Behind an endless temperature knob turns a part that gives 24 clicks a turn and lets a sensor count them. Radii r are from its axis; z is from the flange face, positive to the front.

- It runs on a fixed tube: r 15.8 at z -3.9, 15.73 at z 4.2.
- Knob: bore r 17.15, with slots 8.05 mm wide at three and nine o'clock, z 6 to 8. Barbs there, 4 mm wide, reach in to r 16.5 and have flat front faces at z 8. Elsewhere stay behind z 6.
- Housing: hole r 17.7. A wave washer, r 18 to 19.5, pushes back with 0.8 N on a face at z -2.35.
- Detent spring at six o'clock, z -6.4 to -2.4: nose radius 0.85, free tip at r 18.9, 1.0 N/mm. It is fitted from behind.
- Two-channel light barrier: slot r 17.6 to 20.6, z -24.3 to -20.3.
- Fixed walls from r 21.6.

Click torque: 20 to 45 mN·m. We need 600,000 a year.

Low friction on tube and spring calls for acetal, and a dark grade also blocks the barrier's light.

The cam has 24 V notches between r 19.7 and 21. Near a crest the spring is bent 2.0 mm and presses with 2.0 N. On a flank that slopes by 29 degrees there, with friction of 0.1, that gives about 2.0 × tan 35° × 21 = 29 mN·m. The crests are sharp, so the knob hardly balances between two clicks.

Behind the cam a cone, 2.5 mm long, leads the spring on during assembly. Further back a thin skirt ends in 24 vanes, each as wide as the gap beside it. They reach 2.3 mm into the barrier.

In front a 1.3 mm sleeve runs on the tube with 0.2 mm of play across. Two tongues, 8 mm wide, key into the knob and snap over its barbs. Slits make them 11 mm long, so the strain stays near 1.5 × 1.3 × 0.6 / 9² = 1.4 %.

CAD program (FreeCAD, mm):

```python
"""Rotor."""

from math import cos, dist, pi, radians, sin, tan

import FreeCAD as App
import Part
from FreeCAD import Vector

FINE = 0.5  # degrees: on ribs and guides
PLAY = 0.2
DECK = 2.2
EYE_H = 1.9
KNOB_R = 20.4
SLEEVE_R, SLEEVE_T, STEP_Z, VANE_R, VANE_Z, VANE_H = 15.9, 1.3, -3.9, 19.1, -22.6, 3
DETENTS, CAM_R, CAM_DEPTH, CAM_Z, CONE_H, END_FLOAT = 24, 21, 1.3, -7.5, 2.5, 0.15
SNAP_Z = 8
ROTOR_TOP = 10
TONGUE_W = 8
KNOB_BARB_W = 4


def lean(height, angle=FINE):
    return height * tan(radians(angle))


def polar(radius, angle):
    """A point at an angle from twelve o'clock."""
    return radius * sin(radians(angle)), radius * cos(radians(angle))


def polygon(points):
    """A closed wire through the points."""
    return Part.makePolygon(points + points[:1])


def spin(*profile):
    """Revolves a profile of (radius, height) points."""
    face = Part.Face(polygon([Vector(r, 0, z) for r, z in profile]))
    return face.revolve(Vector(0, 0, 0), Vector(0, 0, 1), 360)


top, shoulder = ROTOR_TOP, -DECK - END_FLOAT
bore = SLEEVE_R - lean(top - STEP_Z)
part = spin((VANE_R - 0.7, VANE_Z), (VANE_R + 0.3, VANE_Z), (VANE_R + 0.42, CAM_Z - CONE_H), (CAM_R + 0.1, CAM_Z), (CAM_R + 0.1, shoulder), (SLEEVE_R + SLEEVE_T, shoulder),
            (bore + SLEEVE_T, top), (bore, top), (SLEEVE_R, STEP_Z), (VANE_R - 0.9, STEP_Z))

# V notches that meet in sharp crests
star = [polar(CAM_R if k % 2 else CAM_R - CAM_DEPTH, k * 180 / DETENTS) for k in range(2 * DETENTS)]
flank_r = CAM_R * (CAM_R - CAM_DEPTH) * sin(pi / DETENTS) / dist(star[0], star[1])  # from the axis square to each flank
for length in (shoulder - CAM_Z, -CONE_H):
    scale = 1 - lean(abs(length)) / flank_r
    cam = Part.makeLoft([
        polygon([Vector(x, y, CAM_Z) for x, y in star]),
        polygon([Vector(x * scale, y * scale, CAM_Z + length) for x, y in star]),
    ], True, True)
    disc = Part.makeCylinder(CAM_R + 1, abs(length), Vector(0, 0, min(CAM_Z, CAM_Z + length)))
    part = part.cut(disc.cut(cam))

gap_w = pi * VANE_R / DETENTS
gap = Part.makeBox(3, gap_w, VANE_H, Vector(VANE_R - 1.5, -gap_w / 2, VANE_Z))
part = part.cut([gap.rotated(Vector(0, 0, 0), Vector(0, 0, 1), k * 360 / DETENTS) for k in range(DETENTS)])

for width, depth in ((KNOB_R, 4.2), (1.4, 11)):  # two latch tongues stay standing
    half, foot = width / 2, width / 2 - lean(depth)
    for y in (-(TONGUE_W + width) / 2, (TONGUE_W + width) / 2):
        section = polygon([
            Vector(-KNOB_R, y - half, top),
            Vector(-KNOB_R, y + half, top),
            Vector(-KNOB_R, y + foot, top - depth),
            Vector(-KNOB_R, y - foot, top - depth),
        ])
        part = part.cut(Part.Face(section).extrude(Vector(2 * KNOB_R, 0, 0)))

eye_w = KNOB_BARB_W + PLAY
part = part.cut(Part.makeBox(2 * KNOB_R, eye_w, EYE_H, Vector(-KNOB_R, -eye_w / 2, SNAP_Z - EYE_H)))

result = part.removeSplitter()
Part.show(result)
```
